Grooved steel wheels carry a linear stage's carriage. They need a track on each inner wall of an aluminium channel 220 mm long, closed by a plate at both ends.

Datum: the corner where wall meets floor.

- Wheels: three on each side. Axis upright, 10.95 mm from the wall; mid-height 10 mm above the floor. The groove is 90 degrees, 11.9 mm in diameter at its root and 14.8 mm at the rim.
- Screws: M2, through the wall 3.5 mm above the floor, at 35, 60, 85 and so on to 185 mm from one end. They reach 2.9 mm past the wall.
- Load: up to 98 N along a wheel's axis, rolling at 100 mm/s.
- The carriage's underside passes 20 mm above the floor.

The track is open to ink mist and is wiped with solvent. Both walls take the same piece, so 200 a year.

Steel wheels would wear an aluminium ridge, and solvent wiping removes oil, so the track is a separate bar of 420 stainless, which hardens and resists rust.

The ridge has two 45 degree flanks to match the groove. They would meet 5 mm from the wall, exactly at the groove's root. A flat at 4.7 mm keeps the tip 0.3 mm clear, so the flanks carry the load.

Below the ridge a web 3 mm thick stands on the channel's floor. The wheel's rim passes about 3.55 mm from the wall, so the web misses it by 0.55 mm. Seven M2 threads go through the web, which gives each screw about seven turns. Only the ridge needs hardening, by induction, so the threads stay in soft metal.

The bar is milled, hardened and then ground, because heat bends a slim bar. At 219.4 mm it is 0.6 mm shorter than the channel, so the end plates seat on the channel and not on the rails.

CAD program (FreeCAD, mm):

```python
"""Y rail. x runs along the bar from its middle, y from the wall into the channel, z up from 8 mm below the channel's floor."""

import FreeCAD as App
import Part
from FreeCAD import Vector

Y_LENGTH = 220
BODY_FLOOR = 8
FIRST_HOLE = 35
RAIL_PITCH = 25
RAIL_SCREW_Z = 11.5
RAIL_WEB, RAIL_RIDGE, RAIL_RIDGE_Z, RAIL_TOP, RAIL_LAND, RAIL_SHORT = 3, 5, 18, 22.5, 0.3, 0.6


def rail_places(length):
    return list(range(FIRST_HOLE, length - FIRST_HOLE + 1, RAIL_PITCH))


RAIL_SECTION = [(0, BODY_FLOOR), (RAIL_WEB, BODY_FLOOR), (RAIL_WEB, RAIL_RIDGE_Z - RAIL_RIDGE + RAIL_WEB), (RAIL_RIDGE - RAIL_LAND, RAIL_RIDGE_Z - RAIL_LAND),
                (RAIL_RIDGE - RAIL_LAND, RAIL_RIDGE_Z + RAIL_LAND), (RAIL_RIDGE + RAIL_RIDGE_Z - RAIL_TOP, RAIL_TOP), (0, RAIL_TOP)]  # from the wall, height
length = Y_LENGTH

bar_length = length - RAIL_SHORT
points = [Vector(-bar_length / 2, y, z) for y, z in RAIL_SECTION]
bar = Part.Face(Part.makePolygon(points + points[:1])).extrude(Vector(bar_length, 0, 0))
holes = [Part.makeCylinder(2 / 2, RAIL_WEB, Vector(x - length / 2, 0, RAIL_SCREW_Z), Vector(0, 1, 0)) for x in rail_places(length)]

result = bar.cut(holes)
Part.show(result)
```
